What the user sees round the speed knob of a laboratory fan unit is this front plate. It hides the control's chassis and screws, and carries the speed scale.

Take the knob's axis on the case's front wall as datum, z outward. The chassis is 82 mm square and 3 mm thick. At x = ±34 mm its upper and lower edges carry spring-mounted barbs, 3.4 mm wide and 0.8 mm proud, with a square face at z = 1.7 and a ramp that ends at z = 3. Two screw heads, 8 mm across, stand at x = ±30.15 up to z = 6.1. A 7 mm bush ends at z = 7, and a 6 mm shaft runs on through the plate. The knob, 28 mm across, starts at z = 10.5 and turns 270°, from lower left over the top to lower right.

Rivets and bends leave a flat field 96 mm square. Mains parts lie behind. The plate is wiped with 70% isopropanol at 5 to 40 °C and bears no load but the wiping hand. Yearly need: 2,000.

Since it covers a mains control, I chose flame-retardant polycarbonate. Its resistance to isopropanol is to be tested. Injection moulding gives the shell, scale and snap windows in one part.

The shell is 86 mm square and 9 mm high with 1.8 mm walls. That leaves 0.2 mm round the chassis, and puts the underside at 7.2 mm, 1.1 mm above the screw heads. The outer edge is rounded by 4 mm, so a cloth slides over it.

Four windows, 4 mm wide and 1.6 mm high, take the chassis barbs, which catch by about 0.6 mm. The barbs spring, so the plate's wall can stay stiff and plain. The windows lie across the mould's opening direction and need slides.

A 70 mm panel stands 0.4 mm proud, 1.1 mm short of the knob. Seven ticks are left out of it, one every 45° over the knob's 270°, starting 3.5 mm outside the knob. Moulded ticks have no ink to wipe off. The 9 mm centre hole clears the shaft by 1.5 mm and is hidden by the knob.

CAD program (build123d, mm):

```python
"""Control plate."""

from build123d import *

DRAFT = 1
PLATE = 86
PLATE_H = 9
PLATE_R = 4
PANEL = 70
PANEL_H = 0.4
NOTCH_X, NOTCH_W, NOTCH_Z, NOTCH_H = 34, 4, 1.5, 1.6
KNOB_D = 28
KNOB_TURN = 270
WALL = 1.8
BUSH_D = 7
ON = (Align.CENTER, Align.CENTER, Align.MIN)

with BuildPart() as plate:
    with BuildSketch():
        RectangleRounded(PLATE, PLATE, PLATE_R + 0.5)
    extrude(amount=PLATE_H, taper=DRAFT)
    fillet(plate.edges().group_by(Axis.Z)[-1], PLATE_R)
    offset(amount=-WALL, openings=plate.faces().sort_by(Axis.Z)[0])
    with BuildSketch(Plane.XY.offset(PLATE_H)):
        RectangleRounded(PANEL, PANEL, 1)
        with PolarLocations(KNOB_D / 2 + 6, 7, -45, KNOB_TURN, endpoint=True):  # ticks of the speed scale
            Rectangle(5, 1, mode=Mode.SUBTRACT)
    extrude(amount=PANEL_H)
    Hole(BUSH_D / 2 + 1)
    with Locations((0, 0, NOTCH_Z)), GridLocations(2 * NOTCH_X, PLATE - WALL, 2, 2):  # snap windows
        Box(NOTCH_W, 2 * WALL, NOTCH_H, align=ON, mode=Mode.SUBTRACT)

result = plate.part
```
